Ground coffee in a moka pot's funnel rests on this disc while hot water rises through it from a tube of 12.4 mm bore. It drops into a cup of 59.4 mm bore and lies on the rounded bend at the bottom; a bead, 57.8 mm across inside, is then rolled into the cup's wall right above the disc. The disc is rinsed daily, must be fit for food and flat enough to lie still, and 200,000 are used a year.

The disc should hold the grounds back without throttling the water. It has 271 holes of 0.8 mm, together 136 mm², slightly more than the tube's 121 mm².

It is 0.8 mm aluminium 3003-H14. Holes as wide as the sheet is thick are about the smallest that punches pierce reliably. Rings 3 mm apart leave webs of at least 2.2 mm, so the sheet stays flat. The whole disc is pierced and blanked in one stroke of a compound die, then tumbled to take off the burrs.

A diameter of 59.1 mm leaves 0.15 mm all round, so it drops in freely and the bead still covers its edge by about 0.65 mm. The outermost holes end at 27.4 mm radius, clear of the bead at 28.9 mm.

The part in FreeCAD (millimetres):

```python
"""Sieve."""

import FreeCAD as App
import Part
from FreeCAD import Vector
from math import cos, radians, sin

SHEET = 0.8  # thickness of the sieve and of the funnel's wall
CUP_D = 61
SIEVE_GAP = 0.15
HOLE_D = 0.8
HOLE_PITCH = 3
SIEVE_RINGS = 9
CUP_BORE = CUP_D - 2 * SHEET
SIEVE_D = CUP_BORE - 2 * SIEVE_GAP


def perforation(rings):
    """Centres of the filter holes: one in the middle, and six more on each ring than on the last."""
    return [(0, 0)] + [(ring * HOLE_PITCH * cos(radians(60 * k / ring)), ring * HOLE_PITCH * sin(radians(60 * k / ring)))
                       for ring in range(1, rings + 1) for k in range(6 * ring)]


disc = Part.makeCylinder(SIEVE_D / 2, SHEET)
holes = [Part.makeCylinder(HOLE_D / 2, SHEET + 2, Vector(x, y, -1)) for x, y in perforation(SIEVE_RINGS)]
sieve = disc.cut(holes)

result = sieve
Part.show(result)
```
